The solder spool rides on the robot's turning tool, on a post that you are to design. The post stands on a flat bracket plate, 4 mm thick, with one 5.5 mm hole on the post's axis, reachable from behind. The plate is the datum. The axis leans upward at 35 degrees to the horizontal.

Spools weigh up to 1 kg, are up to 50 mm wide and have bores of 16 mm or more. They must turn freely as wire is drawn off, must not work their way off while the tool turns at 360 degrees/s, and are changed by hand without tools.

Nothing limits the length up to 80 mm from the plate. Flux vapour is about. 200 a year.

Everything is round, so the post is turned from aluminium bar, with the tailstock supporting its free end.

A 21 mm flange, 3 mm thick, stands on the plate and is the face that the spool slides down to. The 12 mm shaft gives 55 mm between flange and head, 5 mm more than the widest spool. The head is 15 mm in diameter: a 16 mm bore passes over it, then drops onto the thinner shaft and hangs behind the head. No clip is needed.

An M5 thread, 11 mm deep, takes the screw through the plate. A 1 kg spool bends the shaft at the flange by about 10 N x 28 mm = 0.28 N m. With the 5 mm thread taken off, that is under 2 MPa. The free end has an M6 thread, 8 mm deep.

The model, in OpenSCAD:

```openscad
// Spool post.

$fn = 96;

PITCH = [[3, 0.5], [4, 0.7], [5, 0.8], [6, 1], [8, 1.25]];
TAP_DRILL = [[3, 2.5], [4, 3.3], [5, 4.2], [6, 5], [8, 6.8]];
eps = 0.01;

// Revolves corners [diameter, z] about z.
module turned(profile) {
    rotate_extrude()
        polygon([for (p = profile) [p[0] / 2, p[1]]]);
}

// A hole along -z, from the origin to `depth` below it.
module hole(d, depth) {
    translate([0, 0, -depth])
        cylinder(d = d, h = depth + eps);
}

// A blind tapped hole, drilled three pitches deeper than its thread.
module thread(m, depth) {
    hole(m, depth);
    hole(lookup(m, TAP_DRILL), depth + 3 * lookup(m, PITCH));
}

difference() {
    turned([[0, 0], [21, 0], [21, 3], [12, 3], [12, 58], [15, 58], [15, 67], [14, 67.5], [0, 67.5]]);
    rotate([180, 0, 0]) thread(5, 11);
    translate([0, 0, 67.5]) thread(6, 8);
}
```
